- Passes a small brushed motor's torque to the first wheel of a servo gear train.
- Heights are from the gear deck's top, in mm.
- Motor shaft: 0.8 diameter with a straight knurl 0.87 across, tip at 1.4.
- Driven wheel: 42 teeth, module 0.2, 20-degree pressure angle, profile shift -0.45, axis 5.04 away, between heights 0.15 and 0.95. Required reduction 5.25:1.
- Fitted to the motor first, then pushed with it through a 3.0 hole in the deck.
- Stall torque 0.61 mN m; up to about 31,000 rpm, both ways, greased, in damp air.
- 500,000 a year.

The ratio fixes 8 teeth. A profile shift of +0.45 thickens them and leaves 0.28 mm of material between root and bore. The tip diameter is 2.16 mm, so the pinion passes the 3.0 mm hole already fitted to its shaft.

The load is light: 0.61 mN m / 0.8 mm = 0.8 N, or less than 20 MPa in the teeth. The press fit decides the material. The bore is 0.78 mm, and the 0.87 mm knurl has to bite into a thin wall. PA6 gives there without splitting. It swells in damp air, which the slightly opened centre distance allows for.

The pinion is 1.4 mm long, so it ends level with the shaft tip and overlaps the wheel at both sides. A small cone in the bore starts it on the shaft. It is moulded complete with its bore.

CAD program (CadQuery, mm):

```python
"""Motor pinion."""

import math
import cadquery as cq

LEAD_IN = 0.3
FINE = 0.2
MOTOR_TEETH = 8
PRESSURE_ANGLE, ADDENDUM, DEDENDUM = 20, 0.95, 1.1  # stub teeth, in modules
SHIFT = 0.45
THINNING = 0.01
PINION_FACE = 1.4
PINION_BORE = 0.78


def polar(radius, degrees):
    return radius * math.cos(math.radians(degrees)), radius * math.sin(math.radians(degrees))


def teeth(module, count, shift):
    """Outline of involute spur teeth with round roots; the first is centred on +x."""
    pitch, alpha = module * count / 2, math.radians(PRESSURE_ANGLE)
    base, root, tip = pitch * math.cos(alpha), pitch + module * (shift - DEDENDUM), pitch + module * (shift + ADDENDUM)
    foot = base  # a pinion's flank works down to its base circle
    middle = foot + 0.4 * (tip - foot)

    def half(radius):
        roll = math.acos(base / radius)
        thick = module * (math.pi / 2 + 2 * shift * math.tan(alpha)) - THINNING
        return math.degrees(thick / (2 * pitch) + math.tan(alpha) - alpha - math.tan(roll) + roll)

    step = 360 / count
    gear = cq.Workplane("XY").moveTo(*polar(foot, -half(foot)))
    for k in range(count):
        at = k * step
        gear = (
            gear.threePointArc(polar(middle, at - half(middle)), polar(tip, at - half(tip)))
            .lineTo(*polar(tip, at + half(tip)))
            .threePointArc(polar(middle, at + half(middle)), polar(foot, at + half(foot)))
            .threePointArc(polar(root, at + step / 2), polar(foot, at + step - half(foot)))
        )
    return gear.close()


bore = PINION_BORE / 2
bore_cutter = (
    cq.Workplane("XZ")
    .polyline([
        (0, 0),
        (bore + LEAD_IN / 3, 0),
        (bore, LEAD_IN / 3),
        (bore, PINION_FACE),
        (0, PINION_FACE),
    ])
    .close()
    .revolve(360, (0, 0, 0), (0, 1, 0))
)
pinion = teeth(FINE, MOTOR_TEETH, SHIFT).extrude(PINION_FACE).cut(bore_cutter)

result = pinion
```
